The lifting end of a one-pound combat robot slides two prongs under an opponent and raises it. It bolts to an arm whose front face leans back 9°, by four M3 bolts in a diamond on a 16.7 mm circle, centred 49 mm ahead of the swing axis and 58.7 mm above the floor. From there the arm still swings 0.7° down to its stop. A fixed tongue 31 mm wide lies along the floor in the middle and must pass between and behind the prongs. The tips should reach about 147 mm ahead of the axis, no more than 170, and get under a robot riding 1 mm up. The drive can put 10 N on a single tip. Mass is very short; one a year.

Prongs along the floor and a leaning plate above them are one folded sheet, without joints to shake loose. I cut it from 1.5 mm 5052 and fold both prongs in one stroke, through 80° at a 5 mm inner radius.

Each prong is 30 mm wide, with 49 mm between them, so the tongue has 9 mm on each side. An arch 32.5 mm high lets it through the back plate and saves about 6 g. Beside that arch the bending is worst: 10 N on one tip gives 10 x 95 / 11.25 = 84 MPa, under half of yield. A hard ram will still bend it, and it can be straightened or cut again.

From 40 mm up, the plate narrows from 109 to 52 mm at its top, round the bolts. The tips are ground to 18° with a 0.3 mm land to get under a low edge. With the arm on its stop they clear the floor by 0.2 mm, so the top of the land is about 0.5 mm up.

The part in build123d (millimetres):

```python
"""Fork."""

from functools import cache
from math import cos, radians, sin, tan
from build123d import *

LIFT_X, LIFT_Z = 17.5, 58.5
PATTERN_D = 16.7
LEAN, PLATE_AT, PATTERN_DROP = 9, 50, 7.5
FORK_T, FORK_R, FORK_BEND = 1.5, 5, 80
FORK_W, FORK_TOP_W, FORK_GAP = 109, 52, 49
FORK_TOP, FORK_SHOULDER, FORK_ARCH = 67, 40, 32.5
PRONG_L, HEEL_Z, TIP_R = 84, 3.5, 2
BEVEL, BEVEL_LAND = 18, 0.3
CLEAR = {2: 2.4, 2.5: 2.9, 3: 3.4}
PATTERN = [(0, PATTERN_D / 2), (-PATTERN_D / 2, 0), (0, -PATTERN_D / 2), (PATTERN_D / 2, 0)]


def bevel(tip_x, thickness):
    """What is ground off the top of a tip, seen from the side."""
    run = thickness / tan(radians(BEVEL))
    with BuildSketch(Plane.XZ) as wedge:
        Polygon((tip_x, BEVEL_LAND), (tip_x, BEVEL_LAND + thickness), (tip_x - run, BEVEL_LAND + thickness), align=None)
    return wedge.sketch


BEND_Z = HEEL_Z + FORK_T + FORK_R
BEND_X = LIFT_X + (PLATE_AT + FORK_R + (LIFT_Z - BEND_Z) * sin(radians(LEAN))) / cos(radians(LEAN))
FORK_BOLTS_AT = (BEND_X - LIFT_X) * sin(radians(LEAN)) + (LIFT_Z - BEND_Z) * cos(radians(LEAN)) - PATTERN_DROP
FORK_PLATE = Plane(origin=(-FORK_R * sin(radians(FORK_BEND)), 0, FORK_T + FORK_R * (1 - cos(radians(FORK_BEND)))),
                   x_dir=(0, 1, 0), z_dir=(sin(radians(FORK_BEND)), 0, cos(radians(FORK_BEND))))


@cache
def fork_plate():
    """Outline of the back plate, upward from the end of the bend."""
    with BuildSketch() as plate:
        side = [(FORK_GAP / 2, FORK_ARCH), (FORK_GAP / 2, 0), (FORK_W / 2, 0), (FORK_W / 2, FORK_SHOULDER), (FORK_TOP_W / 2, FORK_TOP)]
        Polygon(*side, *[(-u, v) for u, v in reversed(side)], align=None)
        fillet([v for v in plate.vertices() if v.Y > 1], TIP_R)
    return plate.sketch


@cache
def make_fork():
    """The prongs lie on z = 0 and leave the bend at x = 0."""
    prong_w = (FORK_W - FORK_GAP) / 2
    prongs = [(0, j * (FORK_GAP + prong_w) / 2) for j in (1, -1)]
    with BuildPart() as fork:
        with BuildSketch() as tines:
            with Locations(*prongs):
                Rectangle(PRONG_L, prong_w, align=(Align.MIN, Align.CENTER))
            fillet(tines.vertices().group_by(Axis.X)[-1], TIP_R)
        extrude(amount=FORK_T)
        revolve(fork.faces().group_by(Axis.X)[0], Axis((0, 0, FORK_T + FORK_R), (0, 1, 0)), FORK_BEND)
        extrude(FORK_PLATE * fork_plate(), FORK_T, dir=-FORK_PLATE.z_dir)
        with BuildSketch(FORK_PLATE):
            with Locations(*[(u, FORK_BOLTS_AT + v) for u, v in PATTERN]):
                Circle(CLEAR[3] / 2)
        extrude(amount=-FORK_T, mode=Mode.SUBTRACT)
        extrude(bevel(PRONG_L, FORK_T), FORK_W, both=True, mode=Mode.SUBTRACT)
    return fork.part


result = make_fork()
```
